- Quantity: 12,000 a year, four per tool.
- The part is the fixed upright axle of a roller that guides the edge of sheet metal in a handheld bender.
- Heights count down from the underside of the upper support plate.
- Upper plate: 2 mm thick, 4.5 mm hole. An M4 × 8 cap screw with a 1.2 mm washer comes through it from above.
- Lower plate: from 27 to 29 mm down, 6.2 mm hole. Folding shifts it by up to 0.4 mm either way, and it must not be pulled out of place.
- The axle goes in from below, through a 6.2 mm hole in a flange 53 mm down. This is also the only way to hold it while the screw is tightened.
- The roller turns on two dry polymer bushes for a 6 mm shaft.
- The sheet pushes sideways with up to 100 N, 16 mm down. Rain reaches it.

Since the lower plate's height varies, the axle is clamped only at its top and its foot floats in the lower hole. At 31 mm long it stands 2 mm out below the plate, so it stays engaged whatever the folding gives.

It is a length of 6 mm bright bar, h9, whose drawn surface runs in the bushes as bought. Stainless 303 resists rain and cuts cleanly, which counts in a part that is mostly tapping and slotting.

The flat top seats against the upper plate. Its M4 thread is 7 mm deep in a 9 mm hole; the screw reaches 8 − 2 − 1.2 = 4.8 mm into it. A wall of 1 mm remains round the thread. Even if the foot carried nothing, 100 N × 16 mm on that hollow section gives 1,600/17 = 94 MPa, which drawn 303 bar takes.

A slot across the foot, 1 mm wide and 1.5 mm deep, takes a screwdriver from below. The foot's edge is chamfered 0.3 mm; the top keeps its full face for the seat.

CAD program (build123d, mm):

```python
"""Guide axle. Its top is screwed to the upper tab; its slotted foot floats in the lower one, whatever the folding leaves between them."""

from build123d import *

EDGE = 0.3  # broken edges
AXLE_SCREW = (4, 8, 3, 7, 4)  # cap screw: thread, length, socket, head across, head height
TAP_DRILL = {4: 3.3, 5: 4.2, 8: 6.8}
AXLE_D, AXLE_L = 6, 31  # bright bar h9; it stands out under the lower tab
AXLE_THREAD, AXLE_DRILL, SLOT_W, SLOT_DEPTH = 7, 9, 1, 1.5
UP = (Align.CENTER, Align.CENTER, Align.MIN)
DOWN = (Align.CENTER, Align.CENTER, Align.MAX)

with BuildPart() as axle:
    Cylinder(AXLE_D / 2, AXLE_L, align=DOWN)
    chamfer(axle.edges().sort_by(Axis.Z)[0], EDGE)
    Hole(AXLE_SCREW[0] / 2, AXLE_THREAD)
    Hole(TAP_DRILL[AXLE_SCREW[0]] / 2, AXLE_DRILL)
    with Locations((0, 0, -AXLE_L)):
        Box(AXLE_D, SLOT_W, SLOT_DEPTH, align=UP, mode=Mode.SUBTRACT)

result = axle.part
```
